Sixteen of these lift a 25 kg paper sack from below, eight on each long side; that is 4,800 a year. They dip between conveyor rollers that leave gaps of 20 mm.

Each hangs in a bar 30 mm deep, through an upright bore of 12.1 mm. Use the bore's axis and the bar's top as datum. The bar has a 6.6 mm side hole 10 mm down, facing away from the sack. The sack's side is 29 mm inward from the axis, its underside 66 mm down, and it is 430 mm wide. To let go, bar and fingers swing outward by 44° about a shaft 77 mm inward and 163 mm up, and must then be clear of the sack.

In a hard stop the sack weighs on each with 56 N. Bare metal only, nothing sharp, and it must come out singly when bent.

I bend it from 12 mm stainless rod, which leaves 4 mm on each side between rollers and needs no paint. The rod drops to 72 mm, so its top lies right under the sack, then turns inward with a 22 mm radius and ends 150 mm from the axis. That puts 121 mm under the sack. Swung out by 44°, the tip stands over 50 mm outside it.

The load acts some 89 mm inward, so 56 N bends the rod with 5 N m where it leaves the bar: 29 MPa. If only four of the sixteen carried, it would be 118 MPa, still safe for 304.

The top stands 20 mm above the bar and is threaded M12 for a nut. A round rod would turn, so an M6 thread crosses it 10 mm below the bar's top for a locking screw. Both ends are chamfered and the rod is polished.

The model, in build123d:

```python
"""Finger. Down through the finger bar, then inward under the sack.

The origin lies on the bore's axis at the bar's top; y points up, x away from the sack.
FINGER_BAR.at and the finger's top and low are measured from the shaft."""

from types import SimpleNamespace as Sizes
from typing import NamedTuple
from build123d import *

class Holes(NamedTuple):
    """Like holes. Each place stands on the face, its z pointing out of the metal."""
    places: list
    d: float
    depth: float
    kind: str = "clear"  # clear, flat (a spot face or counterbore), sunk, point (of a drill), ream or tap (through), blind, blind ream or blind tap
    pitch: float = 0  # of a fine thread


FACING_X = Rot(0, 90, 0)
PITCH = {3: 0.5, 4: 0.7, 5: 0.8, 6: 1, 8: 1.25, 10: 1.5, 12: 1.75, 16: 2, 20: 2.5}
TAP_DRILL = {3: 2.5, 4: 3.3, 5: 4.2, 6: 5, 8: 6.8, 10: 8.5, 12: 10.2, 16: 14, 20: 17.5}
BAR = (20, 30)  # width and depth of the finger bar
FINGER_BAR = Sizes(at=(77, -178), length=580)
FINGER = Sizes(d=12, count=8, pitch=70, top=FINGER_BAR.at[1] + BAR[1] / 2, stud=20, screw=10, low=-235, r=22, reach=150, chamfer=1)  # each hangs on a nut; a cross screw keeps it from turning


def flat_face(*points):
    return Face(Wire.make_polygon(points))


def drill_size(holes):
    if "tap" in holes.kind:
        return holes.d - holes.pitch if holes.pitch else TAP_DRILL[holes.d]
    return holes.d - (0.3 if holes.d <= 13 else 0.5) * ("ream" in holes.kind)


def drilled_depth(holes):
    return holes.depth + (2 * (holes.pitch or PITCH[holes.d]) if "blind" in holes.kind else 0)


def drill(*sets):
    for holes in sets:
        d, depth, steps = holes.d, holes.depth, []
        if "blind" in holes.kind:
            core, deep = drill_size(holes), drilled_depth(holes)
            steps = [(core, -depth)] * (core < d) + [(core, -deep), (0, -deep - 0.3 * core)]
        cone = {"sunk": d / 2, "point": 0.3 * d}.get(holes.kind)
        profile = [(0, 0), (d, 0), (0, -cone)] if cone else [(0, 0), (d, 0), (d, -depth), *(steps or [(0, -depth)])]
        tool = Solid.revolve(flat_face(*[(a / 2, 0, z) for a, z in profile]), 360, Axis.Z)
        add([place * tool for place in holes.places], mode=Mode.SUBTRACT)


FINGER_HOLES = [Holes([Pos(FINGER.d / 2, -FINGER.screw) * FACING_X], 6, FINGER.d, "tap")]

drop = FINGER.top - FINGER.low
with BuildPart() as finger:
    with BuildLine() as path:
        FilletPolyline((0, FINGER.stud), (0, -drop), (-FINGER.reach, -drop), radius=FINGER.r)
    with BuildSketch(Plane.XZ.offset(-FINGER.stud)):
        Circle(FINGER.d / 2)
    sweep(path=path.wire())
    chamfer(finger.faces().filter_by(GeomType.PLANE).edges(), FINGER.chamfer)
    drill(*FINGER_HOLES)

result = finger.part
```
